- Turns a rotary table's platter and gives the platter clamp its grip.
- Datum: the platter's underside, down negative. Millimetres.
- Platter: round boss, 96.04 diameter, 6 deep. Round it, four evenly spaced M8 holes, tapped 20 deep, on a 116 circle.
- Worm: steel, right-hand, single start, module 1.75, 20°, 31.5 pitch diameter, axis at −26 and 94.5 from the platter's axis. One turn: 4°. To free the platter it moves 4.3 out and 1 down, and its 35 mm tips must then clear.
- Feed load: 41 N m at the platter.
- Clamp: a radial shoe at −61, 14 across, with a 120° wedge blunted to 2. It pushes with 4,850 N and must also draw the platter down on its seat.
- Room: a ring-shaped well, 45 to 79 radius at its floor (−74), widening to 84 above −48.
- Oiled; some coolant.
- Our gear hobber feeds only along a gear's axis.
- 600 a year.

Four degrees a turn means 90 teeth, 157.5 mm on the pitch circle. The rim is throated to bear on the worm along lines. A hobber that feeds only along the axis cannot cut it, so the teeth are ball-milled on five axes. The tooth load is 41 / 0.0788 = 520 N, modest enough for grey iron.

The throat is shallow and the rim only 14 mm wide. With the worm swung out, its tips clear the teeth by about 0.4 mm.

Below the teeth the wheel continues as a 148 mm drum, down to −71, which brings a vee to the clamp. The vee's middle is at −59, 2 mm above the shoe, so only its lower flank is touched. That flank turns the push into 4,850 × tan 30° = 2,800 N downward. The vee is 4 mm deep with a flat floor.

The 96 mm bore is 0.04 mm tight on the platter's boss. Four M8 screws draw it on, with their heads sunk clear of the well's floor.

The part in FreeCAD (millimetres):

```python
"""Worm wheel. z = 0 lies 30 mm below the platter's underside; z points up."""

from math import acos, atan2, cos, degrees, hypot, pi, radians, sin, sqrt, tan

import FreeCAD as App
import Part
from FreeCAD import Vector

EDGE = 0.5
CLEAR = {4: 4.5, 5: 5.5, 6: 6.6, 8: 9, 10: 11, 12: 13}
TILT_M = 2
INPUT_M = 1.5
SEAT_Z = 30
CLAMP_Z = -31
REGISTER_D = 96
WHEEL_M, WHEEL_TEETH, WHEEL_FACE, WHEEL_Z, WORM_D = 1.75, 90, 14, 4, 31.5
DRUM_D = 148
DRUM_END = -41
WHEEL_PCD = 116
WHEEL_SEAT = -32.5
VEE_Z, VEE_W, VEE_DEPTH, VEE_ANGLE = CLAMP_Z + 2, 16, 4, 120  # a blunt vee spares the iron round the clamp shoe
BACKLASH = {WHEEL_M: 0.04, TILT_M: 0.04, INPUT_M: 0.1}  # by module, taken off wheel and worm alike; this wheel uses only WHEEL_M's
FLANK, WEDGE = (tan(radians(a)) for a in (20, VEE_ANGLE / 2))
AXIS = Vector(0, 0, 1)


def polar(r, angle):
    return r * cos(radians(angle)), r * sin(radians(angle))


def ring_of(circle, count, start=0):
    return [polar(circle / 2, start + k * 360 / count) for k in range(count)]


def turned(outline):
    """The solid of revolution between an outline (r, z) and the axis."""
    points = [(0, outline[0][1])] + outline + [(0, outline[-1][1])]
    points.append(points[0])
    face = Part.Face(Part.makePolygon([Vector(r, 0, z) for r, z in points]))
    return face.revolve(Vector(0, 0, 0), AXIS, 360)


def root_width(module):
    return pi * module / 2 + BACKLASH[module] - 2.5 * module * FLANK


def throat(module, count, worm):
    """A worm wheel's outer radius, and the centre and radius of the hollow in its rim."""
    return module * (count + 3) / 2, (module * count + worm) / 2, worm / 2 - module


def spline(points):
    curve = Part.BSplineCurve()
    curve.interpolate(Points=points, Parameters=[float(k) for k in range(len(points))])
    return curve.toShape()


def tooth_gap(module, count, face, worm, starts):
    """The gap on +x that a right-hand worm leaves as it rolls through its wheel."""
    pitch, reach = module * count / 2, worm / 2 + 1.25 * module
    centres, slices = pitch + worm / 2, []

    def flank(r, z, side):
        def swept(a):  # how far round the wheel the worm's flank reaches, with the wheel turned by a
            across = centres - r * cos(a)
            half = root_width(module) / 2 + (reach - hypot(across, z)) * FLANK
            return side * a + (half - side * (r * sin(a) - starts * module / 2 * atan2(z, across))) / pitch

        span = acos(min((centres - sqrt(reach ** 2 - z ** 2)) / r, 1))
        return Vector(*polar(r, side * degrees(max(swept(span * k / 50) for k in range(-50, 51)))), z)

    for z in [(face / 2 + 0.2) * k / 3 for k in range(-3, 4)]:
        radii = [centres - sqrt(reach ** 2 - z ** 2) + 2.9 * module * (k / 6) ** 1.5 for k in range(7)]
        rise, fall = ([flank(r, z, side) for r in radii[::-side]] for side in (-1, 1))
        slices.append(Part.Wire([spline(rise), Part.LineSegment(rise[-1], fall[0]).toShape(),
                                 spline(fall), Part.LineSegment(fall[-1], rise[0]).toShape()]))
    return Part.makeLoft(slices, True, False, False, 8)


def teeth(module, count, face, worm, starts=1):
    """A throated rim about z = 0, which wraps its worm and bears on it along lines; a tooth stands on +x."""
    outer, centres, hollow = throat(module, count, worm)
    rim = Part.makeCylinder(outer, face, Vector(0, 0, -face / 2))
    rim = rim.cut(Part.makeTorus(centres, hollow))
    gap = tooth_gap(module, count, face, worm, starts)
    rim = rim.cut([gap.rotated(Vector(0, 0, 0), AXIS, k * 360 / count) for k in range(count)])
    return rim.rotated(Vector(0, 0, 0), AXIS, 180 / count)


WHEEL_SCREWS = ring_of(WHEEL_PCD, 4, 45)
DRUM = [(DRUM_D / 2 - EDGE, DRUM_END), (DRUM_D / 2, DRUM_END + EDGE), (DRUM_D / 2, SEAT_Z - EDGE), (DRUM_D / 2 - EDGE, SEAT_Z)]
DRUM_INSIDE = [(REGISTER_D / 2 + EDGE, DRUM_END), (REGISTER_D / 2, DRUM_END + EDGE),
               (REGISTER_D / 2, SEAT_Z - EDGE), (REGISTER_D / 2 + EDGE, SEAT_Z)]
VEE = [(DRUM_D / 2, VEE_Z - VEE_W / 2), (DRUM_D / 2 - VEE_DEPTH, VEE_Z - VEE_W / 2 + VEE_DEPTH * WEDGE),
       (DRUM_D / 2 - VEE_DEPTH, VEE_Z + VEE_W / 2 - VEE_DEPTH * WEDGE), (DRUM_D / 2, VEE_Z + VEE_W / 2)]

wheel = teeth(WHEEL_M, WHEEL_TEETH, WHEEL_FACE, WORM_D).translated(Vector(0, 0, WHEEL_Z))
wheel = wheel.fuse(turned([*DRUM[:2], *VEE, *DRUM[2:]]))
wheel = wheel.cut(turned(DRUM_INSIDE))
for x, y in WHEEL_SCREWS:
    base = Vector(x, y, DRUM_END)
    wheel = wheel.cut(Part.makeCylinder(CLEAR[8] / 2, SEAT_Z - DRUM_END, base))
    wheel = wheel.cut(Part.makeCylinder(14 / 2, WHEEL_SEAT - DRUM_END, base))

result = wheel
Part.show(result)
```
